Design the top of a cyclone dust separator. It takes dusty air from a side hose, sets it spinning in the cone below, and lets clean air out upward. Flow is 100 to 150 m³/h.

Heights are from the cone's flat rim face, z = 0. The rim is 3 mm thick and 154 mm across, with eight ears of 6.5 mm radius centred 76 mm out. Thread-forming 3 x 12 screws come up through the ears on a 158 mm circle. Inside them a tongue, 146.6 to 151 mm in diameter, rises to z = 6 and must squeeze a 143 x 2.5 O-ring by 20%. The cone's bore is 143 mm.

Both hose ports are 50 mm bore and 56 mm outside at the mouth, for cuffs of 49.5 to 49.8 mm. Stay within 125 mm above the rim and 220 x 190 mm in plan. Expect 35 kPa of vacuum and 200 N on the side port. Yearly need: 20,000.

Incoming air must not meet the stream that has already gone round. The roof therefore winds down 52 mm a turn, just over the 48 mm inner end of the inlet's bore plus a 3 mm wall. The outlet runs on inside as a tube ending about 36 mm below that bore, which closes the short way out.

Injection-moulded PP can form this in one piece, because everything under the roof opens downward. Only the inlet needs a slide, for its bore and for the hollow under the side of its tube.

- **Ports:** both bores narrow inward, so cuffs of 49.8 and 49.5 mm wedge about 10 and 25 mm deep.
- **Seal:** the groove's floor is at z = 8, 2 mm above the tongue. A lip 145.6 mm across holds the ring against the vacuum.
- **Lugs:** eight bosses seat the ears, with blind 2.4 mm pilots 9.5 mm deep for the 9 mm of screw.
- **Skirt:** it surrounds the rim and centres it, with a lead-in at its edge.

The model, in CadQuery:

```python
"""Head: z = 0 is the skirt's lower edge, 5.5 mm below the cone's rim face."""

import cadquery as cq
from math import cos, radians, sin, sqrt, tan

HEIGHT = 320  # from the underside of the flange at the cone's foot, 231 below the rim face, to the outlet's mouth
WALL = 3
CORNER_R = 1  # inside corners
DRAFT, PORT_DRAFT = 1, 0.75  # the ports have their sizes at the mouth and taper from there
SLOPE, PORT_SLOPE = tan(radians(DRAFT)), tan(radians(PORT_DRAFT))
PORT_BORE, PORT_D = 50, 56  # size 50 vacuum port: a cuff goes in, or a 55 hose goes over
CONE_H = 228
RIM_T = 3
SKIRT_R, SKIRT_H, SKIRT_EDGE = 79.5, 16.5, 3.5
LUGS, LUG_TIP, LUG_R, LUG_BLEND = 8, 85, 9, 35  # evenly spaced
SKIRT_WALL, SKIRT_LEAD, SEAT_Z = 2, 0.8, 5.5  # rim and screw heads lie up inside the skirt
LEDGE_Z = SKIRT_H - WALL  # the ledge's underside is the floor of the seal's groove
LIP_R, LIP_T, LIP_H = 72.8, 1.2, 3.5  # the groove's inner wall holds the seal against the vacuum
SCREW_PCD = 158
BOSS_D = 6
PILOT_D = 2.4
PILOT_L = 9.5
INLET_Y, INLET_Z, INLET_L = 45, 40.5, 106
THROAT_L = 47  # over this length, less a wall, the inlet opens downward into the chamber
INLET_TAPER = 1  # draft a side, outside and in the bore
ROOF_R, ROOF_PITCH, ROOF_TURN = PORT_D / 2 + INLET_TAPER, 52, 330
OUTLET_BLEND, ROOF_BLEND, INLET_EDGE, OUTLET_EDGE = 2, 1, 1, 0.5
SOCKET_L, SOCKET_END = 40, 49.2  # the outlet's bore narrows inward like the inlet's, and wedges a cuff
STOP_BORE, STOP_L = 48, 5  # a shoulder stops the cuff, and runs out below
FINDER_R, FINDER_Z = 28.5, -20  # the vortex finder ends 36 under the inlet's bore
HEAD_Z = CONE_H + RIM_T - SEAT_Z
OUTLET_Z = HEIGHT - HEAD_Z
STOP_Z = OUTLET_Z - SOCKET_L


def lugged(inset):
    """The skirt's outline with its lugs, set in by inset."""
    return (
        cq.Sketch()
        .circle(SKIRT_R - inset)
        .parray(LUG_R - LUG_TIP, 0, 360, LUGS)
        .circle(LUG_R - inset)
        .reset()
        .clean()
        .vertices()
        .fillet(LUG_BLEND + inset)
        .reset()
    )


def arch(r):
    """The air channel's section where the inlet meets the roof: a half round on drafted legs."""
    across, up = r * cos(radians(DRAFT)), r * sin(radians(DRAFT))
    foot = r + INLET_Z * SLOPE
    return (
        cq.Workplane("YZ")
        .moveTo(INLET_Y + across, INLET_Z + up)
        .threePointArc((INLET_Y, INLET_Z + r), (INLET_Y - across, INLET_Z + up))
        .lineTo(INLET_Y - foot, 0)
        .lineTo(INLET_Y + foot, 0)
        .close()
    )


def volute(r, floor):
    """The arch, wound clockwise and downward about the outlet."""
    start = cq.Plane(origin=(0, 0, INLET_Z), xDir=(0, 1, 0), normal=(0, 0, -1))
    path = cq.Wire.makeHelix(ROOF_PITCH, ROOF_PITCH * ROOF_TURN / 360, INLET_Y).moved(start.location)
    above = cq.Workplane("XY", origin=(0, 0, floor)).box(
        2 * LUG_TIP, 2 * LUG_TIP, HEIGHT, centered=(True, True, False)
    )
    return arch(r).sweep(path, isFrenet=True).intersect(above)


def throat(inset, floor, top, narrowing=0):
    """The part of the round chamber that lies under the inlet."""
    lean = (INLET_Z - floor) * SLOPE
    r, x = INLET_Y + ROOF_R - inset + lean, inset - THROAT_L - lean
    y = sqrt(r**2 - x**2)
    along = cq.Vector(-INLET_L, narrowing, 0).normalized() * INLET_L
    passage = cq.Solid.extrudeLinear(arch(ROOF_R - inset).val(), [], along)
    return (
        cq.Workplane("XY", origin=(0, 0, floor))
        .moveTo(x, -y)
        .threePointArc((r, 0), (x, y))
        .close()
        .extrude(top - floor, taper=DRAFT)
        .intersect(cq.Workplane(obj=passage))
    )


def inlet(root_r, mouth_r):
    """A taper on the inlet's axis, from the start of the roof to the mouth."""
    root = cq.Plane(origin=(0, INLET_Y, INLET_Z), xDir=(0, 0, -1), normal=(-1, 0, 0))
    return cq.Workplane(obj=cq.Solid.makeCone(root_r, mouth_r, INLET_L).moved(root.location))


def outlet(mouth_r, z):
    """The point (r, z) of a taper that narrows up to the outlet's mouth."""
    return mouth_r + (OUTLET_Z - z) * PORT_SLOPE, z


def turned(*profile):
    """All that lies between the cone's axis and a line of points (r, z), from the bottom up."""
    points = [(0, profile[0][1]), *[(-r, z) for r, z in profile], (0, profile[-1][1])]
    return cq.Workplane("XZ").polyline(points).close().revolve(360, (0, 0, 0), (0, 1, 0))


def finder(top):
    """The outlet carried down into the chamber as the vortex finder."""
    length = top - FINDER_Z
    cone = cq.Solid.makeCone(FINDER_R, FINDER_R + length * PORT_SLOPE, length, cq.Vector(0, 0, FINDER_Z))
    return cq.Workplane(obj=cone)


outlet_tube = turned(outlet(PORT_D / 2, LEDGE_Z), (PORT_D / 2, OUTLET_Z))
outlet_bore = turned(outlet(PORT_BORE / 2, FINDER_Z), outlet(PORT_BORE / 2, STOP_Z - STOP_L), (STOP_BORE / 2, STOP_Z))
outlet_socket = turned((SOCKET_END / 2, STOP_Z), (PORT_BORE / 2, OUTLET_Z))
inlet_tube = inlet(ROOF_R, PORT_D / 2)
inlet_bore = inlet(PORT_BORE / 2 - INLET_TAPER, PORT_BORE / 2).cut(finder(OUTLET_Z))


def head_outside():
    """The head as a solid: skirt, helical roof and both ports."""
    roof = volute(ROOF_R, LEDGE_Z)
    neck = throat(0, LEDGE_Z, INLET_Z, INLET_TAPER)
    part = (
        cq.Workplane("XY")
        .placeSketch(lugged(0))
        .extrude(SKIRT_H, taper=DRAFT)
        .faces(">Z")
        .edges()
        .fillet(SKIRT_EDGE)
    )
    for feature in (roof, neck, inlet_tube, outlet_tube):
        part = part.union(feature)
    # all round the foot of the outlet, but not its mouth or seam
    part = (
        part.faces("%CONE")
        .filter(lambda face: face.BoundingBox().zmax > OUTLET_Z - WALL)
        .edges()
        .filter(lambda edge: edge.geomType() != "LINE" and edge.Center().z < OUTLET_Z - WALL)
        .fillet(OUTLET_BLEND)
    )
    foot = part.faces("|Z and (not <Z) and (not >Z)").edges().filter(lambda edge: edge.Length() > SKIRT_R)
    near = cq.Vertex.makeVertex(-THROAT_L - ROOF_R / 3, INLET_Y / 2, SKIRT_H + 2 * WALL)
    valley = min(part.edges().vals(), key=lambda edge: edge.distance(near))
    part = part.newObject([*foot.vals(), valley]).fillet(ROOF_BLEND)  # where the roof meets the skirt, and runs in under the inlet
    return part.faces("<X").edges().fillet(INLET_EDGE).faces(">Z").edges().fillet(OUTLET_EDGE)


def head_inside():
    """The room under the roof and in the skirt, with the bosses and the seal's lip standing in it."""
    floor = LEDGE_Z - WALL / 2
    channel, neck = volute(ROOF_R - WALL, floor), throat(WALL, floor, OUTLET_Z)
    # lead-in for the rim
    mouth = cq.Workplane("XY").placeSketch(lugged(SKIRT_WALL - SKIRT_LEAD)).extrude(2 * SKIRT_LEAD, taper=30)
    # bosses, run into the lugs' tips
    bosses = (
        cq.Workplane("XY", origin=(0, 0, SEAT_Z))
        .polarArray(SCREW_PCD / 2 + BOSS_D / 2, 0, 360, LUGS)
        .slot2D(2 * BOSS_D, BOSS_D)
        .extrude(LEDGE_Z - SEAT_Z, taper=-DRAFT)
    )
    pilots = (
        cq.Workplane("XY", origin=(0, 0, SEAT_Z))
        .polarArray(SCREW_PCD / 2, 0, 360, LUGS)
        .circle(PILOT_D / 2)
        .extrude(PILOT_L, taper=PORT_DRAFT)
    )
    # the seal's lip
    lip = (
        cq.Workplane("XZ")
        .polyline(
            [
                (LIP_R - LIP_T, LEDGE_Z),
                (LIP_R - LIP_T + LIP_H * SLOPE, LEDGE_Z - LIP_H),
                (LIP_R - LIP_H * SLOPE, LEDGE_Z - LIP_H),
                (LIP_R, LEDGE_Z),
            ]
        )
        .close()
        .revolve(360, (0, 0, 0), (0, 1, 0))
    )
    return (
        cq.Workplane("XY")
        .placeSketch(lugged(SKIRT_WALL))
        .extrude(LEDGE_Z, taper=DRAFT)
        .faces(">Z")
        .edges()
        .fillet(CORNER_R)
        .union(mouth)
        .union(channel.cut(inlet_tube))  # open downward all the way round
        .union(neck)
        .cut(bosses)
        .union(pilots)
        .cut(lip)
        .cut(finder(OUTLET_Z))
    )


head = head_outside().union(finder(0))
for room in (head_inside(), inlet_bore, outlet_bore, outlet_socket):
    head = head.cut(room)

result = head
```
